An elbow turns in the collar of a vacuum nozzle's neck, and this ring keeps it from being pulled out. Depths are from the collar's mouth.

The collar's bore is 43.6 mm at the mouth, narrowing by 0.02 mm for each mm of depth, in a 2.7 mm wall. It has two opposite windows, 14.4 mm wide round the bore, from 5 to 11.4 mm deep. The elbow has a 36.5 mm neck between two flanges of about 43 mm; the free length runs from 2.5 to 11.1 mm deep. From there the elbow can go in only 0.2 mm further, to the collar's floor.

The ring is put on the elbow first, and both are then pushed into the collar by hand. It must hold a 50 N pull while the elbow turns freely, without grease. 300,000 a year, indoor use.

The ring must shrink to enter the bore and spring out again, and then rub on the elbow's flange for life. Acetal does both.

It is 43 mm across, 8.5 mm wide and 1.4 mm thick, with a 12 mm gap so that it can be sprung over the elbow. Two lugs, 12 mm wide, stand out to 46.4 mm. To pass the bore each must move in by 1.45 mm at its middle and, as it moves straight, by √(23.2² − 6²) − √(21.75² − 6²) = 1.5 mm at its ends. The room inside, from 40.1 mm down to the 36.5 mm neck, allows 1.8 mm, which leaves 0.3 mm of play. Lugs out to 47 mm would ask for 1.81 mm and leave none. The snap must still be tried on first samples.

The elbow's outer flange pushes the ring in and gets no deeper than 2.5 + 0.2 = 2.7 mm. If the ring ended at the lugs' backs, they would stop 2.3 mm short of the windows' edges at 5 mm. So its plain back runs on 2.5 mm toward the mouth, and the flange takes the lugs' backs to 2.7 + 2.5 = 5.2 mm, 0.2 mm past the edges. The elbow's free length of 8.6 mm leaves the ring 0.1 mm of play. Both gaps are small and must be measured on the first samples.

The lugs are ramped on the side that enters first and square on the other. A pull on the elbow brings its inner flange against the ring, and the square backs against the windows' edges. At 25 N a lug, the contact is 25 / (12 × 1.4) = 1.5 MPa.

With the lugs in the windows the ring stands still and only the elbow turns. It is injection moulded and parted on the lugs' backs.

CAD program (FreeCAD, mm):

```python
"""Swivel ring. z = 0 is the face that enters first, 11 mm deep in the collar; +z points to the collar's mouth."""

import FreeCAD as App
import Part
from FreeCAD import Vector
from math import radians, tan

DRAFT, FINE = 1, 0.6  # degrees; FINE: draft of the ring's round faces
COLLAR_D = 49
COLLAR_BORE = 43.6
RING_W = 8.5
RING_T = 1.4
LUG_W = 12
LUG_R = 23.2
LUG_BACK = 6  # z of the lugs' backs; the ring runs on plain behind them, for the elbow's flange to push
FLANGE_R = COLLAR_BORE / 2 - 0.3


def slope(degrees):
    return tan(radians(degrees))


def spun(points):
    """A section (r, z), revolved about z."""
    # Drawn at +y, so that the seam falls in the gap
    wire = Part.makePolygon([Vector(0, r, z) for r, z in points + points[:1]])
    return Part.Face(wire).revolve(Vector(0, 0, 0), Vector(0, 0, 1), 360)


def tapered(across, top, bottom):
    """A section of the ring's height, top and bottom wide, centred on z."""
    points = [(-bottom / 2, 0), (bottom / 2, 0), (top / 2, RING_W), (-top / 2, RING_W)]
    wire = Part.makePolygon([across * w + Vector(0, 0, z) for w, z in points + points[:1]])
    return Part.Face(wire)


r = FLANGE_R
less = LUG_BACK * slope(FINE)
back_less = (RING_W - LUG_BACK) * slope(FINE)
lug_less = RING_W * slope(DRAFT)

lug_section = tapered(Vector(0, 1, 0), LUG_W, LUG_W - 2 * lug_less)
lug_section.translate(Vector(-COLLAR_D / 2, 0, 0))
lugs = spun(
    [(r - 1, 0.8), (r - 0.2, 0.8), (LUG_R - 0.1, 4), (LUG_R, LUG_BACK), (r - 1, LUG_BACK)]
).common(lug_section.extrude(Vector(COLLAR_D, 0, 0)))

# The outside narrows both ways from the parting at the lugs' backs
flange = spun(
    [(r - RING_T - less, 0), (r - less, 0), (r, LUG_BACK), (r - back_less, RING_W), (r - RING_T + back_less, RING_W)]
)

# The gap is on the +y side only
gap = tapered(Vector(1, 0, 0), LUG_W, LUG_W + 2 * lug_less).extrude(Vector(0, COLLAR_D / 2, 0))

result = flange.fuse(lugs).cut(gap)
Part.show(result)
```
